- Two leaks to close with one piece, where the encoder lead leaves a servo motor's rear cover: round the lead, and under the outlet screwed over it.
- Datum: centre of the cover's hole, on its outer face.
- Cover: hole 7.5 diameter through a 3.6 wall.
- Lead: 5.5 diameter, square to the face. It is anchored in the outlet, so it puts no pull on the rubber.
- Outlet foot: 15 by 19.5 with corners of R2. In two opposite corners, the upper left and lower right as seen from outside with the 19.5 upright, each about 4.8 by 5, stops 1.0 high stand on the cover round the screws.
- Splash, dust and oil mist; up to about 100 °C.
- The piece is pushed in from outside by hand, with the lead already threaded through it.
- 100,000 a year.

A sleeve in the hole seals the lead, and a lip on top is the outlet's gasket. Making them one piece leaves no joint between the two seals. It is pressed in NBR, for the oil, in a mould parted under the lip.

The lip follows the outlet's foot and leaves out the two corners where the stops stand. It is 1.25 mm thick, and the stops bring it to 1.0 mm, a squeeze of 20%.

The sleeve is moulded 3 mm long. Squeezed, the rubber keeps its volume and grows to about 3.6 mm, level with the inside of the wall. Its bore is 5.1 mm for the 5.5 mm lead. Outside it tapers from 7.9 mm under the lip to 7.2 mm at the tip. Between lead and hole the rubber is squeezed by about 5% at the tip and 29% under the lip.

A tip moulded at the hole's own 7.5 mm does not slip in: the lead in its bore swells it to about 7.8 mm, 0.3 mm more than the hole. That is why the tip is 7.2 mm. On the lead it measures about 7.5 mm and enters by hand, and the rubber tightens as it goes home.

CAD program (build123d, mm):

```python
"""Encoder grommet."""

import math
from build123d import *

LEAD_HOLE = 7.5
GASKET = 1.25
SQUEEZE = 0.2  # a side, on the lead and, under the lip, in the cover's hole
SIGNAL_FOOT = (15, 19.5)
SIGNAL_CORNER = 2
SIGNAL_NOTCH = (4.8, 2)  # width, depth
SIGNAL_SCREW = (4.9, 7)
SIGNAL_CABLE = 5.5
SIGNAL_SLEEVE = 3  # length of the grommet in the cover's hole
SIGNAL_TIP = 7.2  # the lead swells it to the hole's 7.5
SIGNAL_SCREWS = [(-SIGNAL_SCREW[0], SIGNAL_SCREW[1]), (SIGNAL_SCREW[0], -SIGNAL_SCREW[1])]


def signal_corners():
    """The two corners of the encoder outlet that take its screws."""
    wide = SIGNAL_NOTCH[0]
    with BuildSketch() as sketch:
        with Locations(*[(x + math.copysign(wide / 2, x), y + math.copysign(wide / 2, y)) for x, y in SIGNAL_SCREWS]):
            RectangleRounded(2 * wide - 0.4, 2 * wide - 0.4, wide / 2 - 0.2)
    return sketch.sketch


with BuildPart() as grommet:
    with BuildSketch():
        RectangleRounded(*SIGNAL_FOOT, SIGNAL_CORNER)
        add(signal_corners(), mode=Mode.SUBTRACT)
    extrude(amount=GASKET)
    Cone(SIGNAL_TIP / 2, LEAD_HOLE / 2 + SQUEEZE, SIGNAL_SLEEVE, align=(Align.CENTER, Align.CENTER, Align.MAX))
    Hole(SIGNAL_CABLE / 2 - SQUEEZE)

result = grommet.part
```
